Payloads of up to 150 kg are bolted to two parallel rails on a robot's deck, and users may place them badly: take the full 1,470 N on one rail, midway between supports. The deck is thin sheet, supported at four M6 nuts in line, at 0, 226, 466 and 689 mm from the first. Users have 16 mm wide nuts for 8 mm slots, and want to set them anywhere along at least 600 mm, with nothing in the way on top. Tools reach it only from above. It lives outdoors in light rain. 400 a year are needed, and there is no money for a die.

A stock 30 × 30 mm profile in 6063-T6 already has the slot these nuts fit: 8.2 mm at the mouth, 16.5 mm inside. It needs no die, only sawing to 736 mm and drilling.

The longest span is 240 mm, so the worst moment is 1,470 × 240 / 4 = 88 N m. Counting only the top and bottom lips, the section modulus is about 1,235 mm³ and the stress 71 MPa, well below the alloy's yield of about 170 MPa.

Screws through the top would block the slot. Instead, flanged M6 heads sit in the bottom slot. The rail slides over them, and a 4 mm key reaches each through a 5.5 mm hole in the core. The holes are narrower than the slot's mouth, so they leave the lips whole and the top slot free from end to end.

CAD program (CadQuery, mm):

```python
"""Rail. It lies along y, its front end toward -y: the first of the deck's four nuts is at y = -304, and z = 0 is the rail's mid-height, 15 above the deck."""

from math import cos, radians, sin
import cadquery as cq

BULKHEAD_Y = -92  # its front face
MEMBER_YS = (-304, 385)
BRACKET_Y = 162
RAIL = 30
RAIL_FROM = -320
RAIL_L = 736
RAIL_SLOT, RAIL_LIP, RAIL_CHAMBER, RAIL_CORE, RAIL_WEB = 8.2, 2.2, 16.5, 12, 2  # 30 x 30 profile, B-type slot 8, for 16 wide hammer and slide-in nuts
RAIL_BORE, RAIL_CORNER, RAIL_CORNER_BORE = 6.8, 11.6, 3.5
RAIL_SCREW_YS, RAIL_KEY_HOLE = (MEMBER_YS[0], BULKHEAD_Y + 14, BRACKET_Y, MEMBER_YS[1]), 5.5  # the screws' heads lie in the bottom slot


def turn(v, angle):
    c, s = cos(radians(angle)), sin(radians(angle))
    return v[0] * c - v[1] * s, v[0] * s + v[1] * c


def both_sides(half):
    return [*half, *[(-x, y) for x, y in half[::-1]]]


def rail_section():
    h, mouth, core, wide, web = RAIL / 2, RAIL_SLOT / 2, RAIL_CORE / 2, RAIL_CHAMBER / 2, RAIL_WEB * sin(radians(45))
    face = [(h, h), *both_sides([(mouth, h), (mouth, h - RAIL_LIP), (wide, h - RAIL_LIP), (wide, wide + web), (core - web, core)])]
    return [turn(q, 90 * k) for k in range(4) for q in face]


result = (
    cq.Workplane("XZ", origin=(0, RAIL_FROM, 0))
    .polyline(rail_section())
    .close()
    .extrude(-RAIL_L)
    .edges("|Y and (<X or >X) and (<Z or >Z)")
    .fillet(2)
    .pushPoints([(0, 0)])
    .hole(RAIL_BORE)
    .pushPoints([(s * RAIL_CORNER, t * RAIL_CORNER) for s in (1, -1) for t in (1, -1)])
    .hole(RAIL_CORNER_BORE)
    .copyWorkplane(cq.Workplane("XY", origin=(0, 0, RAIL / 2)))
    .pushPoints([(0, y) for y in RAIL_SCREW_YS])
    .hole(RAIL_KEY_HOLE)
)
```
